A robot's drive wheel runs between two bearings, and a gearbox turns it from one side. This shaft joins the three. 20 are needed a year.

Distances run outboard from the gearbox's mounting face:
- gearbox output: bore 14 mm with a 5 mm keyway, from -21 to 2
- inner bearing: 20 x 42 x 12 mm, from 4 to 16
- aluminium wheel hub: bore 20 mm with a 6 mm keyway, from 20 to 70
- loose ring, from 70 to 74
- outer bearing, same size, from 74 to 86

The shaft must fix the wheel axially without play, and the outer bearing's inner ring with it. It may reach 108 mm outboard. Torque is 15 N m lasting and 30 N m at peak, in both directions. The wheel brings 1,000 N of radial load, shocks included. It works indoors, near the floor.

At 1,000 N midway between bearings 70 mm apart, the bending moment is 17.5 N m. On the roughly 16.5 mm left under the wheel's keyway that is 40 MPa. The gearbox stub governs: 30 N m on the 11 mm left beside its keyway gives about 115 MPa in shear. C45 steel carries both.

I turn the shaft from bar, mill the keyways and grind the seats in one holding, so that they run true.

A 26 mm collar from 16 to 20 separates the inner bearing from the wheel. The outboard end is reduced to 12 mm for an M12 nut, which draws wheel, ring and outer bearing against that collar. The 20 mm seat stops at 85, 1 mm short of the bearing's face, so with a collar under it the nut clamps the stack and not the shoulder.

The wheel's keyway is 32 mm long because its hub is aluminium: at peak torque the key presses on it with about 46 MPa. The stub's is 16 mm.

The model, in build123d:

```python
"""Wheel shaft."""

from build123d import *

AHEAD = (0, 1, 0)
UP = (0, 0, 1)
BOTH = (-1, 1)
BEARING = {"6004": (20, 27, 42, 12), "6001": (12, 17.1, 28, 8), "6000": (10, 15.1, 26, 8), "608": (8, 12.5, 22, 7)}  # bore, inner ring, outside, width
KEYWAY = {2: (1.2, 1), 3: (1.8, 1.4), 5: (3, 2.3), 6: (3.5, 2.8)}  # DIN 6885: depth in the shaft and in the hub
SLIDE = 0.03  # taken off a spigot or shaft that slides into its bore
DRAW_UP = 1  # a shoulder stops so far short, so that its nut clamps the stack
WHEEL_W = 50
M12_RELIEF = (9.4, 3)
SPACER_D = 26
SHAFT_EDGE = 1.1
LEG_T = 16
WHEEL_GAP = 4
WHEEL_AT = LEG_T + WHEEL_GAP
OUTER_LEG_AT = WHEEL_AT + WHEEL_W + WHEEL_GAP
SHAFT_STUB, SHAFT_END = (14, 20), 107  # diameter and length in the reducer; the threaded end
WHEEL_KEY = (6, 32, 45)
STUB_KEY = (5, 16, -9)


def half_section(outside, inside=(), edge=0.5):
    """The sketch to revolve about z, from steps (diameter, from, to); its outer corners are broken."""
    with BuildSketch(Plane.XZ) as half:
        for steps, mode in ((outside, Mode.ADD), (inside, Mode.SUBTRACT)):
            for d, a, b in steps:
                with Locations((0, min(a, b))):
                    Rectangle(d / 2, abs(b - a), align=Align.MIN, mode=mode)
        face = half.sketch_local.face()
        outer = [v for v in face.vertices() if v.X > 0.01 and sum(face.is_inside((v.X + a * 0.05, v.Y + b * 0.05)) for a in BOTH for b in BOTH) == 1]
        if edge:
            chamfer(outer, edge)
    return half.sketch


def keyseat(key, shaft_d):
    """A closed keyway on the +y side of the shaft that is being built."""
    size, length, middle = key
    with BuildSketch(Plane((0, shaft_d / 2 - KEYWAY[size][0], middle), x_dir=UP, z_dir=AHEAD)) as slot:
        SlotOverall(length, size)
    extrude(slot.sketch, amount=size, mode=Mode.SUBTRACT)


def m12_end(shoulder, end):
    return [(M12_RELIEF[0], shoulder, shoulder + M12_RELIEF[1]), (12, shoulder + M12_RELIEF[1], end)]


SHAFT_SEAT, SHAFT_SHOULDER = LEG_T - BEARING["6004"][3] - 1, OUTER_LEG_AT + BEARING["6004"][3] - DRAW_UP

d = BEARING["6004"][0]
steps = [(SHAFT_STUB[0] - SLIDE, -SHAFT_STUB[1], SHAFT_SEAT), (d, SHAFT_SEAT, LEG_T), (SPACER_D, LEG_T, WHEEL_AT), (d, WHEEL_AT, SHAFT_SHOULDER), *m12_end(SHAFT_SHOULDER, SHAFT_END)]
with BuildPart() as shaft:
    revolve(half_section(steps, edge=SHAFT_EDGE), axis=Axis.Z)
    keyseat(WHEEL_KEY, d)
    keyseat(STUB_KEY, SHAFT_STUB[0])

result = shaft.part
```
